A track pulley takes or gives its torque through a hexagon on its axis. This piece joins the two. Axial sizes run outward from the pulley's outer hub face.

1. Pulley: hub 84 across, bore 62, six M5 threads at radius 36.5.
2. The outer bearing's ring ends 4 below the hub face and must be kept in.
3. Inside, a circlip on the fixed axle reaches radius 24.8, and a bush flange 35 across ends at 2.5.
4. The hexagon is steel, 29.9 across flats, and starts at 2.7. On rear pulleys it ends at 10. On front ones it ends at 10.5, and its corners are turned to 32.
5. The front hexagon belongs to an arm that is pushed on blind.
6. Peak torque is 28 N m, in both directions, in wet and dirt.
7. Forty a year, one design for all positions.

The hard spot is the short hexagon. On a front pulley about 5 mm of full flat engages, and the turned corners leave 5.7 mm of each half flat. With pressure rising evenly toward the corners, 28 N m gives about 85 MPa. That is comfortable for 7075, so steel is not needed.

The spigot is 4 long and ends exactly at the bearing's outer ring, which it keeps in. It is 61.85 across, a slip fit, and is turned in one chucking with the hexagon's bore so that the two run true. A recess 56 across clears the circlip and the bush.

The socket is broached 30 across flats, with a 1 mm chamfer at each mouth to lead the hexagon in. A 62 mm boss gives it length, while the flange stays 5 thick under the screw heads, which clear the boss by about 1.2.

The part in FreeCAD (millimetres):

```python
"""Drive flange."""

from math import cos, hypot, radians, sin
import FreeCAD as App
import Part
from FreeCAD import Vector

SLIP = 0.15
CLEAR = {3: 3.4, 4: 4.5, 5: 5.5, 6: 6.6, 10: 10.2}
HEX_MOUTH = 1  # lead-in of the drive flange's hexagon socket; what enters a socket is chamfered to under its flats
TRACK_X = 154
PULLEY_W = 60
PULLEY_HUB_H = 53
PULLEY_HUBS = (35.5, 42)
PULLEY_X = TRACK_X - PULLEY_W / 2
BIG_BEARING, BIG_LIP, BIG_GAP = (40, 62, 12), 3, 22  # 6908-2RS
BIG_X = (PULLEY_X + BIG_LIP, PULLEY_X + BIG_LIP + BIG_BEARING[2] + BIG_GAP)
FLANGE_X, FLANGE_T, FLANGE_H, FLANGE_SCREW_R, DRIVE_HEX = PULLEY_X + PULLEY_HUB_H, 5, 10, 36.5, 30


def polar(r, angle):
    return r * cos(radians(angle)), r * sin(radians(angle))


def circle_of(r, count, start=0):
    return [polar(r, start + 360 * k / count) for k in range(count)]


def chamfered(points):
    """An outline of (r, z) corners; a third number is that corner's chamfer."""
    out = []
    for k, p in enumerate(points):
        if len(p) == 2:
            out.append(p)
            continue
        for q in (points[k - 1], points[(k + 1) % len(points)]):
            share = p[2] / hypot(q[0] - p[0], q[1] - p[1])
            out.append((p[0] + (q[0] - p[0]) * share, p[1] + (q[1] - p[1]) * share))
    return out


def face_of(points):
    return Part.Face(Part.makePolygon(points + points[:1]))


def turn(points):
    section = face_of([Vector(r, 0, z) for r, z in chamfered(points)])
    return section.revolve(Vector(0, 0, 0), Vector(0, 0, 1), 360)


def hexagon(af):
    return face_of([Vector(x, y, 0) for x, y in circle_of(af / 2 / cos(radians(30)), 6)])


FLANGE_SCREWS = circle_of(FLANGE_SCREW_R, 6)
FLANGE_SPIGOT = FLANGE_X - BIG_X[1] - BIG_BEARING[2]
FLANGE_PROFILE = [(28, -FLANGE_SPIGOT), ((BIG_BEARING[1] - SLIP) / 2, -FLANGE_SPIGOT, 0.5), ((BIG_BEARING[1] - SLIP) / 2, 0), (PULLEY_HUBS[1], 0), (PULLEY_HUBS[1], FLANGE_T, 0.5),
                  (31, FLANGE_T), (31, FLANGE_H, 0.5), (DRIVE_HEX / 2 - 0.1, FLANGE_H, HEX_MOUTH), (DRIVE_HEX / 2 - 0.1, 3, HEX_MOUTH), (28, 3)]

flange = turn(FLANGE_PROFILE)
flange = flange.cut(hexagon(DRIVE_HEX).extrude(Vector(0, 0, FLANGE_H)))
flange = flange.cut([Part.makeCylinder(CLEAR[5] / 2, FLANGE_T, Vector(x, y, 0)) for x, y in FLANGE_SCREWS])

result = flange
Part.show(result)
```
